Please design the piston of a double-acting air cylinder that drives a vacuum valve. The bore is 40 mm, honed, and greased for life between services of a million cycles.

Zero is the rear face, where the piston shaft joins: 12 mm in diameter, ending in an M8 stud 12 mm long. The end stops are 92 mm apart and the stroke is 72. The rear stop is a gland face 28 mm wide. The front stop is a flat plate with a round well in its middle, 28 mm wide and 8 deep, which is free for your use.

Air is 4 to 7 bar on either side: 800 N when it pulls, 880 N when it pushes. The shaft must sit central and never work loose, and no air may pass along its thread. 400 a year.

Stops and stroke leave 92 - 72 = 20 mm for the piston's thickness. It is turned from 6061-T6 to 39.6 mm, so metal stays 0.2 mm off the bore. A split guide ring in a 6.2 mm groove carries the side load, and a 2.62 mm O-ring, with 2.15 mm from groove floor to bore, is squeezed 18%.

The shaft enters a 12 mm recess, 4 deep, which centres it; the M8 thread behind only pulls. That thread has to be blind to stop leaks, but recess, drilling and drill point need 21 mm, more than the piston has. So a boss, 20 mm wide and 7 high, stands out in front into the free well, 1 mm short of its floor. Two flats 17 mm apart let a spanner hold it while the shaft is tightened with thread lock.

The flat ring round the boss meets the front stop. A thin anodised layer, 10 µm, protects the outside.

The model, in CadQuery:

```python
"""Piston."""

import math
import cadquery as cq

EDGE, BURR = 0.5, 0.3  # edge breaks, and those of holes
SIDES = (1, -1)
BORE, PISTON_D, PISTON_T, BOSS_D, BOSS_H, BOSS_FLATS = 40, 39.6, 20, 20, 7, 17
AIR_GROOVE_W = 3.5
AIR_GROOVE_H = 2.15
PISTON_SEAL, PISTON_GUIDE = 15, 6.5  # middles of its grooves, from the shaft's side
WEAR_ID = 37
WEAR_GROOVE_W = 6.2
ROD_D = 12
STUD_D = 8
STUD_DRILL = 6.8
STUD_THREAD, STUD_DEPTH = 14, 16  # blind hole: depth of thread, depth drilled
ROD_SUNK = 4


def groove(d0, d1, z, width):
    """A turned groove between two diameters, with its middle at z."""
    return (
        cq.Workplane("XY", origin=(0, 0, z - width / 2))
        .circle(d0 / 2)
        .circle(d1 / 2)
        .extrude(width)
    )


body = cq.Workplane("XY").circle(PISTON_D / 2).extrude(-PISTON_T).edges("%CIRCLE").chamfer(EDGE)
boss = cq.Workplane("XY").circle(BOSS_D / 2).extrude(-PISTON_T - BOSS_H)
flats = (
    cq.Workplane("XY", origin=(0, 0, -PISTON_T - BOSS_H))
    .pushPoints([(0, s * BOSS_FLATS) for s in SIDES])
    .box(BOSS_D, BOSS_FLATS, 2 * (BOSS_H - 1))
)

# The rod's seat and the stud's tapped hole, ending in the drill's point
drill_end = -ROD_SUNK - STUD_DEPTH
hole = (
    cq.Workplane("XZ")
    .polyline([
        (0, 0),
        (ROD_D / 2 + BURR, 0),
        (ROD_D / 2, -BURR),
        (ROD_D / 2, -ROD_SUNK),
        (STUD_D / 2, -ROD_SUNK),
        (STUD_D / 2, -ROD_SUNK - STUD_THREAD),
        (STUD_DRILL / 2, -ROD_SUNK - STUD_THREAD),
        (STUD_DRILL / 2, drill_end),
        (0, drill_end - STUD_DRILL / 2 * math.tan(math.radians(20))),
    ])
    .close()
    .revolve(360, (0, 0, 0), (0, 1, 0))
)

result = (
    body.union(boss)
    .cut(groove(BORE, BORE - 2 * AIR_GROOVE_H, -PISTON_SEAL, AIR_GROOVE_W))
    .cut(groove(BORE, WEAR_ID, -PISTON_GUIDE, WEAR_GROOVE_W))
    .cut(flats)
    .cut(hole)
)
```
